We need 150 shelves a year to carry the electronics in a survey drone's pod. Measure from the pod's centre line and parting plane, y aft, z up, in mm.

The shelf lies between two side walls with inner faces at x = ±50. Each has slots 20.2 long and 2.2 high, centred at z -16 and y -75, 15, 105 and 165. A frame ends at y -99, a bulkhead begins at y 188, and a cross frame supports the shelf from below at z -17, y 128 to 130.

On top go two circuit boards on M3 standoffs, at x ±42 and y -91, -21, -8 and 66; an autopilot tray on M3 soft mounts at x ±36, y 93 and 115; and two taped units covering y 135 to 185. Together they weigh about 0.4 kg and see 4 g. A camera below reaches up to z -22, and its 3 mm lead passes down through the shelf at x -14, y 77. Keep it light; the pod is dry inside.

The load is small, 0.4 kg x 4 g = 16 N, and the walls already offer slots for a 2 mm sheet. That points to laser-cut birch plywood, with all its holes made in the same cut.

The plate is 100 mm wide and stops 0.1 mm short of the frame and the bulkhead. Eight 20 mm tabs reach 2 mm into the walls, so they place the shelf while the glue sets.

Three windows, 64 x 68, 64 x 88 and 52 x 28 mm, remove about 40 per cent of the area, and the second lets the camera's lead through. They leave side strips 18 mm wide under the boards, with the 3.4 mm screw holes 8.3 mm from the window's edge. Behind y = 120 the sheet stays whole, because the two taped units need a surface to stick to. The flat underside leaves about 5 mm above the camera.

The part in build123d (millimetres):

```python
"""Avionics shelf. x and y are the pod's; z = 0 is the underside, which lies at z -17 in the pod."""

from build123d import *

PLY = 2
CUTTER_R = 2  # default corner radius of a window; those of the shelf have 8
FRAMES = {"Nose": (-325, 30, 24), "Middle": (-101, 45, 34), "Rear": (128, 44, -17)}  # y, top, top between the walls
BULKHEAD_Y = 188
WALL_X = 50
TAB = 20
SHELF_TABS = (-75, 15, 105, 165)
BOARDS = {"Lift": (-56, (94, 80), (84, 70)), "Power": (29, (94, 84), (84, 74))}  # y, size, hole pitch
TRAY_Y = 104
TRAY_DAMPERS = (72, 22)
CLEAR = {2: 2.2, 2.2: 2.6, 2.9: 3.2, 3: 3.4, 4: 4.5, 5: 5.5}


def grid(pitch, centre=(0, 0)):
    """The four corners of a hole pattern."""
    return [(centre[0] + i * pitch[0] / 2, centre[1] + j * pitch[1] / 2) for i in (1, -1) for j in (1, -1)]


def window(x0, x1, y0, y1, r=CUTTER_R):
    """A rectangle with round corners."""
    with BuildSketch() as sketch:
        with Locations(((x0 + x1) / 2, (y0 + y1) / 2)):
            RectangleRounded(abs(x1 - x0), abs(y1 - y0), r)
    return sketch.sketch


def tabbed_plan(front, back, tabs):
    """A floor behind one frame that reaches to y = back, with tabs into both side walls."""
    y0, y1 = FRAMES[front][0] + PLY + 0.1, back - 0.1
    with BuildSketch() as plan:
        with Locations((0, (y0 + y1) / 2)):
            Rectangle(2 * WALL_X, y1 - y0)
        with Locations(*[(0, y) for y in tabs]):
            Rectangle(2 * (WALL_X + PLY), TAB)
    return plan.sketch


BOARD_HOLES = [at for y, _, pitch in BOARDS.values() for at in grid(pitch, (0, y))]
TRAY_HOLES = grid(TRAY_DAMPERS, (0, TRAY_Y))

with BuildPart() as shelf:
    with BuildSketch():
        add(tabbed_plan("Middle", BULKHEAD_Y, SHELF_TABS))
        with Locations(*BOARD_HOLES, *TRAY_HOLES):
            Circle(CLEAR[3] / 2, mode=Mode.SUBTRACT)
        for half, y0, y1 in ((32, -88, -20), (32, -6, 82), (26, 92, 120)):
            add(window(-half, half, y0, y1, 8), mode=Mode.SUBTRACT)
    extrude(amount=PLY)

result = shelf.part
```
